At its front end, each 6 mm wall of a track beam carries the idler's slide rails on its inner face and needs stiffening from outside. Heights count from the ground and lengths from the sprocket's axis. The rails lie at 200 and 300 mm, from 1,400 to 1,645 mm. The wall's free, flat area runs from 1,290 to 1,645 mm and from 155 to 346 mm high. Side loads of up to 12 kN at the idler bend the wall. The same part must show which end of the machine leads, toward the idler, even when the paint has worn off. It is welded on, sits in mud, and 600 a year are wanted.

A flat doubler answers the bending, and openings cut through it answer the marking, since a cut shape outlasts paint. Both come from one laser cut in 6 mm S355, so the wall doubles to 12 mm.

The plate is 320 × 144 mm. Centred 254 mm above the ground, it covers the lines of both rails, and it begins 103 mm behind them, so the stiffness doesn't end where the rails do. Corners of 25 mm radius let the weld run round without stopping.

Four V-shaped openings, 68 mm apart, point to the idler. Each measures 26 mm along the beam. About 29 mm of steel stays between neighbours, and at least 12 mm at the rim, so the doubler still works as one plate. It is the same on both faces and fits either wall.

The part in build123d (millimetres):

```python
"""Chevron plate. x points to the idler and y up, both from the plate's middle,
which lies 1,457 mm from the sprocket's axis and 254 mm above the ground."""

from build123d import *

CHEVRON_PLATE = (320, 144)
CHEVRON_T = 6
CHEVRON_R = 25
CHEVRONS, CHEVRON_PITCH, CHEVRON_W, CHEVRON_SWEEP, CHEVRON_HALF = 4, 68, 26, 58, 56

back, front = -CHEVRON_SWEEP / 2, CHEVRON_SWEEP / 2
edge = [(back, -CHEVRON_HALF), (front, 0), (back, CHEVRON_HALF)]
with BuildPart() as plate:
    with BuildSketch():
        RectangleRounded(*CHEVRON_PLATE, CHEVRON_R)
        with GridLocations(CHEVRON_PITCH, 0, CHEVRONS, 1):
            Polygon(*[(x + CHEVRON_W / 2, y) for x, y in edge], *[(x - CHEVRON_W / 2, y) for x, y in reversed(edge)], align=None, mode=Mode.SUBTRACT)
    extrude(amount=CHEVRON_T)

result = plate.part
```
